Chips and coolant must be kept out of the middle of a vise, where a wedge rises and falls between two jaws. This part closes that opening. Datum: centre of the vise, on top of the two guide plates it rests on; X along the jaws.

- Guide plates: 34.4 apart; M5 threads at (±25, ±23.5). Their screw heads, 13 mm across at (±14.25, ±32), must stay reachable.
- The wedge rises to Z 3.5. It is 25 mm thick, 49.3 long at its top and 55.2 at Z 0.
- The jaws' flat backs, 34.2 wide, slide at Z −0.1. They are unbroken only beyond X 27.7, and the jaw heads close in to X 42.6.
- Two rubber strips, 39 × 2.5 × 2 mm, are to be held against these backs with 0.2 mm of squeeze.
- Users' top jaws pass over at Z 14.5.

300 a year.

The wedge needs headroom, so a pocket of 57 × 36 × 4 mm is milled in the underside. That leaves 0.5 mm above the raised wedge and a 2 mm roof in a 6 mm plate, well below the top jaws. The cover carries little load and nothing slides on the metal, so plain C45, milled and blackened, is enough.

The strips have only the band between X 27.7 and 42.6 to work in. I put their grooves at X ±31.5 and end the cover at X 35, 7.6 mm short of the closed heads. Each groove is 1.7 mm deep: a 2 mm strip stands out 0.3, crosses the 0.1 gap and is squeezed by 0.2.

Four round notches leave the plate screws free, so the cover can be 60 mm wide without hiding them. Its own screws are countersunk, and the ends slope down so that chips are not held against a wall.

The model, in build123d:

```python
"""Cover."""

from math import radians, tan
from build123d import *

PLATE_PITCH = 28.5
PLATE_SCREW_Y = 32
COVER_L, COVER_W, COVER_T, COVER_BEVEL_H, COVER_BEVEL_ANGLE = 70, 60, 6, 5.5, 30
COVER_BEVEL_L = COVER_BEVEL_H * tan(radians(COVER_BEVEL_ANGLE))
COVER_CORNER_X, COVER_CORNER_Y, NOTCH_D, NOTCH_R = 3.5, 9, 15, 2
COVER_SCREW_X, COVER_SCREW_Y, COVER_HOLE, COVER_SINK_D = 50, 47, 5.5, 11.2
SCRAPER_X = 31.5
SCRAPER_GROOVE_L, SCRAPER_GROOVE_W, SCRAPER_GROOVE_DEPTH = 40, 3.5, 1.7  # squeezed 0.2 on the jaw
HEADROOM_L, HEADROOM_W, HEADROOM_R, HEADROOM_H = 57, 36, 5.5, 4  # the raised wedge stands in it


def four(pitch_x, pitch_y):
    return [(sx * pitch_x / 2, sy * pitch_y / 2) for sx, sy in ((-1, -1), (1, -1), (1, 1), (-1, 1))]


def level(points, z):
    return [Pos(x, y, z) for x, y in points]


def octagon(length, width, corner_x, corner_y):
    x, y = length / 2, width / 2
    half = [(x - corner_x, -y), (x, corner_y - y), (x, y - corner_y), (x - corner_x, y)]
    return half + [(-a, -b) for a, b in half]


def cover_outline():
    with BuildSketch() as outline:
        Polygon(*octagon(COVER_L, COVER_W, COVER_CORNER_X, COVER_CORNER_Y), align=None)
        with Locations(*four(PLATE_PITCH, 2 * PLATE_SCREW_Y)):
            Circle(NOTCH_D / 2, mode=Mode.SUBTRACT)
        fillet([v for v in outline.vertices() if abs(v.X) < (PLATE_PITCH + NOTCH_D) / 2 and abs(abs(v.Y) - COVER_W / 2) < 1e-6], NOTCH_R)
    return outline.sketch


with BuildPart() as cover:
    extrude(cover_outline(), COVER_T)
    with BuildSketch(Plane.XZ):
        Polygon((COVER_L / 2 - COVER_BEVEL_L, COVER_T), (COVER_L / 2, COVER_T - COVER_BEVEL_H), (COVER_L / 2, COVER_T), align=None)
        mirror(about=Plane.YZ)
    extrude(amount=COVER_W, both=True, mode=Mode.SUBTRACT)
    with Locations(*level(four(COVER_SCREW_X, COVER_SCREW_Y), COVER_T)):
        CounterSinkHole(COVER_HOLE / 2, COVER_SINK_D / 2, counter_sink_angle=90)
    with BuildSketch():
        with Locations((-SCRAPER_X, 0), (SCRAPER_X, 0)):
            SlotOverall(SCRAPER_GROOVE_L, SCRAPER_GROOVE_W, rotation=90)
    extrude(amount=SCRAPER_GROOVE_DEPTH, mode=Mode.SUBTRACT)
    with BuildSketch():
        RectangleRounded(HEADROOM_L, HEADROOM_W, HEADROOM_R)
    extrude(amount=HEADROOM_H, mode=Mode.SUBTRACT)

result = cover.part
```
